- Closes the aft end of a battery tube and lets one cable fitting through, at 50 m depth in salt water.
- Datum: the tube's end face, depths measured inward. The tube is 80 mm outside, with a 76 mm mouth for 10 mm and a 75 mm sealing bore from 11.5 to 25 mm.
- The tube has radial holes at 5.5 mm depth: M3 countersunk at 45° and 135°, M5 at 270° for the screw that holds the tube down.
- Outside sits a flat plate with four M4 holes on a 25 mm radius, at 30°, 120°, 210° and 300°.
- A 15.9 mm stem on the axis reaches 10 mm below that plate, with its own O-ring 5.5 mm below it.
- Inside, a 52 mm round battery end comes to 17.5 mm depth, and three thin leads need room to loop.
- Pressure: 0.5 MPa, or 2.2 kN inward.
- Yearly need: 12.

A plug that lives in salt water and holds several threads suits acetal: it doesn't corrode and turns cleanly.

The 2.2 kN is carried by a flange 80 mm across and 2 mm thick on the tube's end, at roughly 6 MPa. Behind it the plug is 75.9 mm, then 74.9 mm, with two grooves for 3 mm O-ring cord. The second ring is a spare barrier.

A recess of 54 mm takes the battery's end and the leads. Its floor lies 13 mm inside the tube, so 15 mm of material remains to the outer face. Taken as a disc carried at its flange, it bends at about 4 MPa, or 8 MPa beside the central hole.

That thickness also holds the four M4 threads, 10.1 mm deep, without breaking through. The central hole is 16 mm, with a 0.8 mm lead-in that spares the stem's O-ring. The M5 thread from below is 14.2 mm deep, since its screw holds the housing's whole aft end.

The model, in CadQuery:

```python
"""Port cap."""

import math
import cadquery as cq

PITCH = {2.5: 0.45, 3: 0.5, 4: 0.7, 5: 0.8, 8: 1.25, 10: 1.5, 12: 1.5, 16: 1.5}
GROOVE = {2: (2.7, 1.55), 2.5: (3.3, 1.95), 3: (4, 2.35)}  # O-ring cord: width and depth of its groove
SEAL_PLAY = 0.1  # a spigot under its bore
THREAD_L = {"cover": 4.8, "frame": 6.8, "controller": 7.3, "cap": 8.8, "saddle": 14.2, "bracket": 9.2, "radial": 8.7, "tray": 7.3, "plate": 10.1, "elbow": 6, "plug": 8, "button": 13,
            "mount": 8.1, "wing": 10.2, "adapter": 5.7, "arm": 7.1, "gland": 13, "runner": 9.2, "pod": 7, "cone": 9.1, "propeller": 9.2}  # depth of the tapped holes, by what goes into them


def polar(radius, angle):
    return radius * math.cos(math.radians(angle)), radius * math.sin(math.radians(angle))


def circle_of(radius, angles):
    return [polar(radius, angle) for angle in angles]


LIP, MOUTH_STEP = 2, 1  # a plug's flange; a tube's mouth is wider, so that the screw holes can't cut the O-rings
HOUSING_D = 80
HOUSING_BORE = 75
CAP_BACK = -24
CAP_GROOVES_Z = (-13.7, -19.7)
CAP_RECESS_D = 54
NEAR_FLOOR = -13
CAP_SCREW_Z = -5.5
CAP_SCREW_ANGLES = (45, 135)
CAP_LAND_D = HOUSING_BORE + MOUTH_STEP - SEAL_PLAY
CAP_OUT = [(HOUSING_BORE - 1.1, CAP_BACK), (HOUSING_BORE - SEAL_PLAY, CAP_BACK + 1), (HOUSING_BORE - SEAL_PLAY, -10), (CAP_LAND_D, -9.5), (CAP_LAND_D, 0), (HOUSING_D, 0)]
CAP_FACE = [(HOUSING_D - 1, LIP), (HOUSING_D, LIP - 0.5)]
CAP_RECESS = [(CAP_RECESS_D + 2, CAP_BACK), (CAP_RECESS_D, CAP_BACK + 1)]
PLATE_SCREWS = circle_of(25, (30, 120, 210, 300))
ELBOW_STEM = 16
ELBOW_LEAD_IN = 0.8


def turned(*profile):
    """A turned piece from its half section, given as diameters and heights."""
    return cq.Workplane("XZ").polyline([(d / 2, z) for d, z in profile]).close().revolve(360, (0, 0, 0), (0, 1, 0))


def band(inner, outer, z0, z1):
    return turned((inner, z0), (outer, z0), (outer, z1), (inner, z1))


def ring_groove(bore, cord, z):
    """The groove for an O-ring that seals in that bore."""
    width, depth = GROOVE[cord]
    return band(bore - 2 * depth, bore + 0.5, z - width / 2, z + width / 2)


def tapped(plane, points, size, depth):
    """Blind threads; the core hole runs two pitches further."""
    return (
        cq.Workplane(plane)
        .pushPoints(points)
        .circle(size / 2)
        .extrude(-depth)
        .pushPoints(points)
        .circle((size - PITCH[size]) / 2)
        .extrude(-(depth + 2 * PITCH[size]))
    )


def radial(radius, z, angle):
    """Place on a cylinder, with its normal pointing outward."""
    return cq.Plane(origin=(*polar(radius, angle), z), xDir=(0, 0, 1), normal=(*polar(1, angle), 0))


def cap(face, floor):
    """The turned plug with its O-ring grooves and M3 threads; z = 0 is the tube's end, and inward is -z."""
    plug = turned((0, face[0][1]), *face, *CAP_OUT[::-1], *CAP_RECESS, (CAP_RECESS_D, floor), (0, floor))
    for z in CAP_GROOVES_Z:
        plug = plug.cut(ring_groove(HOUSING_BORE, 3, z))
    for angle in CAP_SCREW_ANGLES:
        plug = plug.cut(tapped(radial(CAP_LAND_D / 2, CAP_SCREW_Z, angle), [(0, 0)], 3, THREAD_L["cap"]))
    return plug


SADDLE_THREAD = radial(CAP_LAND_D / 2, CAP_SCREW_Z, 270)

port = (
    cap(CAP_FACE, NEAR_FLOOR)
    .faces(">Z")
    .workplane(origin=(0, 0, 0))
    .hole(ELBOW_STEM)
    .faces(">Z")
    .edges(cq.selectors.RadiusNthSelector(0))
    .chamfer(ELBOW_LEAD_IN)
)
port = port.cut(tapped(cq.Plane.XY(origin=(0, 0, LIP)), PLATE_SCREWS, 4, THREAD_L["plate"]))
port = port.cut(tapped(SADDLE_THREAD, [(0, 0)], 5, THREAD_L["saddle"]))

result = port
```
